- The link between a robot's shoulder and elbow joints. Datum: shoulder axis at z = 0; elbow axis at z = 620, parallel to it.
- Each joint offers a socket facing along z, with its mouth at z = 122 and at z = 511. Sockets: 148 mm across, 18 mm deep, narrowing to 146.6 mm at the floor for an O-ring of 1.5 mm cord. The narrow bore is 3.2 mm long, and a ramp of 1.2 mm leads into it.
- In each socket: twelve radial M5 countersunk screws 9.5 mm from the mouth, from 15°, every 30°; a slot for a 4 mm clocking pin, 9.5 mm long from the mouth, at 30° in the shoulder's socket and at -30° in the elbow's. Angles run about z from x, which lies along the shoulder axis and points toward that joint's cap.
- The outside at each mouth is 162 mm across, and the link should meet it flush.
- Bending: up to 346 Nm at the shoulder end.
- A wire bundle runs through. It is tied down by hand from both ends, within 90 mm.
- IP54; people may touch it.
- 500 a year.

Wide ends and a slim middle, hollow throughout, with tie points inside: that is a casting round a sand core. A356 in T6 is poured lying; then both spigots are turned and drilled, and the arm is painted.

The outside narrows from 162 mm to 114 mm at z = 320, with a 4.5 mm wall. There the section modulus is 40,800 mm³, so even the full 346 Nm gives only 8.5 MPa. Stiffness matters more: were the whole length that slim, it would bend by under 0.9 mrad.

Each spigot has a land of 147.95 mm, a close fit for the radial screws, and a rim 7.5 mm thick for their threads. It stops on its shoulder, 0.5 mm short of the socket's floor. The O-ring's groove lies on a narrower nose beyond the screws. Their holes run through the rim into the hollow, past the O-ring, so the screws are set with thread locker, which seals them.

Two half-round eyes, with openings 12 mm long and 6 mm high, are cast on the wall, 86 and 79 mm inside the ends, where a hand can tie the wires.

The model, in CadQuery:

```python
"""Upper arm."""

import cadquery as cq

UPPER_ARM = 620
ARM_WALL = 4.5
MILLED_PLAY = 0.06
LAND_PLAY = 0.025  # off the radius of the js7 land of a link's spigot, onto which the radial screws draw its JS7 socket
LEAD_IN = 0.4
DOWEL_UNDER = 0.02  # off the reamer for a dowel that is pressed in
BAND = 1.5
SOCKET_WALL = 5.5
O_RING_DEEP, O_RING_ROOM, O_RING_LIP, O_RING_STEP, O_RING_RAMP = 1.15, 2, 1.3, 0.7, 4.4  # squeezed 23%, its groove 77% full
KEY_D, KEY_Z = 4, -7  # a pin in each spigot runs into a slot in its socket, and clocks the link

SOCKET_RADIUS, SOCKET_WIDTH = 81, 18
SCREW, SCREW_COUNT = 5, 12
RIM = 7.5
BORE = SOCKET_RADIUS - BAND - SOCKET_WALL
SEAL = BORE - O_RING_STEP
INNER = BORE - RIM
SCREW_Z = -SOCKET_WIDTH / 2 - 0.5

LOWER_BRANCH_X, UPPER_BRANCH_X = 122, 109
LOW, HIGH = LOWER_BRANCH_X, UPPER_ARM - UPPER_BRANCH_X
WAIST = [(150, 71), (190, 63), (250, 58), (320, 57), (390, 59), (450, 67), (485, 75)]  # distance from the shoulder axis, radius
SPIGOT_ROOT = 4.5
EYE_OUTER, EYE_INNER, EYE_THICK = 10, 6, 4.6  # cast inside a link within a hand's reach of its mouths, for the harness
EYE_PLACES = WAIST[1:6:4]

UPPER_ENDS = (cq.Location((0, 0, LOW)), cq.Location((0, 0, HIGH), (1, 0, 0), 180))


def turned(section):
    """The solid that a half section (r, z) sweeps round z."""
    return cq.Workplane("XZ").polyline([(-r, z) for r, z in section]).close().revolve(360, (0, 0, 0), (0, 1, 0))


def ring(inner, outer, low, high):
    return [(inner, low), (outer, low), (outer, high), (inner, high)]


def at_ends(part):
    """The part at both ends of the arm, its z pointing into the link."""
    return cq.Workplane().newObject([solid.moved(end) for end in UPPER_ENDS for solid in part.solids().vals()])


def radial_bore(d, angle, z):
    """Through the spigot's rim."""
    return (
        cq.Workplane("YZ", origin=(INNER - 2, 0, z))
        .circle(d / 2)
        .extrude(RIM + 2.5)
        .rotate((0, 0, 0), (0, 0, 1), angle)
    )


def spigot_bores():
    """Tapped through the spigot's rim, and the reamed hole of the key pin."""
    bores = radial_bore(KEY_D - DOWEL_UNDER, 360 / SCREW_COUNT, KEY_Z)
    for k in range(SCREW_COUNT):
        bores = bores.add(radial_bore(SCREW, (k + 0.5) * 360 / SCREW_COUNT, SCREW_Z))
    return bores


def spigot_outside():
    """A link's spigot stops on its shoulder, 0.5 short of the socket's floor."""
    tip, nose, land = 0.5 - SOCKET_WIDTH, SEAL - MILLED_PLAY, BORE - LAND_PLAY
    ramp = O_RING_RAMP - SOCKET_WIDTH
    return turned([
        (0, tip),
        (nose - LEAD_IN, tip),
        (nose, tip + LEAD_IN),
        # from the nose up to the land that centres the link
        (nose, ramp),
        (land, ramp + O_RING_STEP),
        (land, 1),
        (0, 1),
    ])


def spigot_room():
    return turned(ring(0, INNER, -SOCKET_WIDTH - 4, SPIGOT_ROOT + 2))


def seal_groove():
    low = O_RING_LIP - SOCKET_WIDTH
    return turned(ring(SEAL - O_RING_DEEP, SEAL, low, low + O_RING_ROOM))


def waisted(wall=0):
    flank = [(r - wall, z) for z, r in [*WAIST, (HIGH, SOCKET_RADIUS)]]
    return (
        cq.Workplane("YZ")
        .moveTo(0, LOW)
        .lineTo(SOCKET_RADIUS - wall, LOW)
        .spline(flank, includeCurrent=True)
        .lineTo(0, HIGH)
        .close()
        .revolve(360, (0, 0, 0), (0, 1, 0))
    )


def upper_arm_eyes():
    """They lie on the parting of the core box."""
    return (
        cq.Workplane("XZ")
        .pushPoints([(r - ARM_WALL, z) for z, r in EYE_PLACES])
        .circle(EYE_OUTER)
        .circle(EYE_INNER)
        .extrude(EYE_THICK / 2, both=True)
    )


def upper_arm_room():
    return (
        waisted(ARM_WALL)
        .cut(at_ends(turned(ring(0, SOCKET_RADIUS, -1, SPIGOT_ROOT))))
        .union(at_ends(spigot_room()))
        .cut(upper_arm_eyes())
    )


arm = (
    waisted()
    .union(at_ends(spigot_outside()))
    .cut(upper_arm_room())
    .cut(at_ends(seal_groove()))
    .cut(at_ends(spigot_bores()))
)

result = arm
```
